The upper half of our floating camera ball needs a clear cover. It must stand knocks against culvert walls, give an undistorted view, and be round enough for the ball to roll upright; the hull below has a radius of 180 mm.

Datum is the ball's axis at the cover's seat on the gasket. The camera head sweeps up to 160 mm from that point. The joint is 402 mm across. Twelve steel sleeves of 6 mm outside diameter stand on a 388 mm circle, fixed in the aluminium hull, and allow 3 mm for your flange. A soft ring and a clamp ring, both of 373 mm bore, press on it from above with 2,400 N in all.

It is assembled at 20 °C and stored from −10 to 50 °C. We make 20 a year.

Polycarbonate takes knocks that would crack acrylic. A blown bubble let back onto a felt-covered form keeps its optical surface, and one form is affordable for 20 domes a year. The sheet must start thicker than the finished wall, since a half sphere has twice the area of the disc it comes from.

The outside radius is 184 mm and the wall 3 mm, close to the hull's shape and about 20 mm clear of the camera's sweep. Near the foot the sphere runs out into a skirt with 4° of draft, so it lifts off the form. A 1.5 mm outside fillet eases the corner and stays inside the clamp ring's bore.

The flange is routed to 402 mm and faced to 3 mm. Its holes are 7 mm, because over 30 °C polycarbonate moves 42×10⁻⁶ × 194 × 30 = 0.24 mm against aluminium, and they leave 0.5 mm round the sleeves.

The model, in FreeCAD:

```python
"""Dome."""

import math
import FreeCAD as App
import Part
from FreeCAD import Vector

HULL_T = 3
RING_TOP = 175
FLANGE_D = 402
FLANGE_CIRCLE, FLANGE_SCREWS, FLANGE_PHASE = 388, 12, 5
GASKET_SQUEEZED = 4
LIMITER_HOLE = 7
DOME_R, DOME_T, DOME_CENTRE, DOME_DRAFT, DOME_FOOT_FILLET = 184, 3, 183, 4, 1.5  # drafted skirt and round foot
GASKET_Z = RING_TOP + HULL_T
DOME_Z = GASKET_Z + GASKET_SQUEEZED


def sin(angle):
    return math.sin(math.radians(angle))


def cos(angle):
    return math.cos(math.radians(angle))


def polar(r, angle):
    return r * cos(angle), r * sin(angle)


def circle_of(d, count, phase=0):
    return [polar(d / 2, phase + k * 360 / count) for k in range(count)]


FLANGE_HOLES = circle_of(FLANGE_CIRCLE, FLANGE_SCREWS, FLANGE_PHASE)


def dome_side(r, z, foot):
    """The outline of one face of the dome: a sphere of radius r that runs out in a drafted skirt to a flange at z."""
    centre = Vector(0, 0, DOME_CENTRE - DOME_Z)
    skirt = centre + Vector(r * cos(DOME_DRAFT), 0, r * sin(DOME_DRAFT))
    corner = Vector(skirt.x + (skirt.z - z) * sin(DOME_DRAFT) / cos(DOME_DRAFT), 0, z)
    middle = (90 + DOME_DRAFT) / 2

    # The foot fillet touches the flange and the skirt at the same distance from their corner
    reach = foot * math.tan(math.radians(middle - DOME_DRAFT))
    foot_centre = corner + Vector(reach, 0, foot)
    foot_start = corner + Vector(reach, 0, 0)
    foot_middle = foot_centre - Vector(foot * sin(middle - DOME_DRAFT), 0, foot * cos(middle - DOME_DRAFT))
    foot_end = corner + Vector(-reach * sin(DOME_DRAFT), 0, reach * cos(DOME_DRAFT))

    return [
        Part.LineSegment(Vector(FLANGE_D / 2, 0, z), foot_start).toShape(),
        Part.Arc(foot_start, foot_middle, foot_end).toShape(),
        Part.LineSegment(foot_end, skirt).toShape(),
        Part.Arc(skirt, centre + Vector(r * cos(middle), 0, r * sin(middle)), centre + Vector(0, 0, r)).toShape(),
    ]


outside = dome_side(DOME_R, DOME_T, DOME_FOOT_FILLET)
inside = dome_side(DOME_R - DOME_T, 0, DOME_FOOT_FILLET + DOME_T)
top = DOME_CENTRE - DOME_Z + DOME_R
axis_line = Part.makeLine(Vector(0, 0, top), Vector(0, 0, top - DOME_T))
rim = Part.makeLine(Vector(FLANGE_D / 2, 0, 0), Vector(FLANGE_D / 2, 0, DOME_T))
profile = Part.Wire(outside + [axis_line] + inside[::-1] + [rim])

dome = Part.Face(profile).revolve(Vector(0, 0, 0), Vector(0, 0, 1), 360)
dome = dome.cut([Part.makeCylinder(LIMITER_HOLE / 2, DOME_T, Vector(x, y, 0)) for x, y in FLANGE_HOLES])

result = dome
Part.show(result)
```
